- Closes the lower front corner of a cab's side, left and right alike.
- Datum: the cab's front face and the underside of its floor.
- A corner post runs from 0 to 76 mm back, from 270 mm up. The next post is at 470 to 546 mm back; the rear half of its face belongs to the door or the next panel.
- The floor plate is 25 mm thick and starts 300 mm back.
- The front sheet slopes from the front face, 260 mm up, to the floor's front edge.
- The window's sill begins 815 mm up. It is 76 mm square tube like the posts, level with them outside and rounded to 12 mm at its corners; the glass begins 871 mm up.
- On the left, seen from the front, a grab rail is welded on 485 mm back, at 200 and 750 mm up, and a horn's bracket 40 mm back, 650 mm up.
- Rock splash and mud; 80 a year.

Posts and floor carry the cab's loads, so this panel only keeps out splash and stones. I use 3 mm S235 sheet, laser-cut and welded on; being flat, one blank serves both sides.

Its front edge is level with the cab's face down to 260 mm, then cuts back to 300 mm along the sloping front sheet. The rear edge stops at 508 mm, the middle of the second post. That gives 38 mm of lap to weld and leaves the other half free.

The bottom edge stands 4 mm above the floor's underside, so it laps 21 mm of the floor's edge and leaves a ledge for the weld. The top goes 25 mm past the sill's underside, to 840 mm. If it ended at the underside, the sill's rounded corner would leave a slit of about 5 mm from post to post, which lets splash in; at 840 mm it laps 13 mm of the sill's flat face and stays 31 mm below the glass.

The grab rail's feet land where the post lies behind the sheet. That stops a push, but a climber's pull lifts the sheet off the post, and the rear edge's weld, 23 mm away, is too little to hold it alone: 1,000 N on one foot would put about 210 MPa into some 70 mm of sheet, close to the 235 MPa at which it yields. So on the left I also weld the sheet to the post's front corner from inside the cab, 60 mm long behind each foot. That holds it about 10 mm ahead of the foot's middle too, and the same pull then bends it with 1,000 x 10 x 23 / 33 = 7,000 Nmm, which is about 65 MPa.

The part in CadQuery (millimetres):

```python
"""Front quarter. x runs back and y up; the cab's front face is at x = 1100, the floor's underside at y = 1300."""

import cadquery as cq

T3 = 3.04
POST = 76.2
CAB_FRONT = 1100
FLOOR_Z, FLOOR_FRONT, CHIN_Z, SILL_Z = 1300, 1400, 1570, 2115
QUARTER = 470


def make_front_quarter():
    """The left one is also welded to the second post from inside the cab, 60 long behind each foot of the grab rail."""
    rear = CAB_FRONT + QUARTER + POST / 2
    top = SILL_Z + 25  # laps the sill's flat face, above its rounded corner
    return (
        cq.Workplane("XY")
        .polyline([(CAB_FRONT, top), (CAB_FRONT, CHIN_Z - 10), (FLOOR_FRONT, FLOOR_Z + 4), (rear, FLOOR_Z + 4), (rear, top)])
        .close()
        .extrude(T3)
    )


result = make_front_quarter()
```
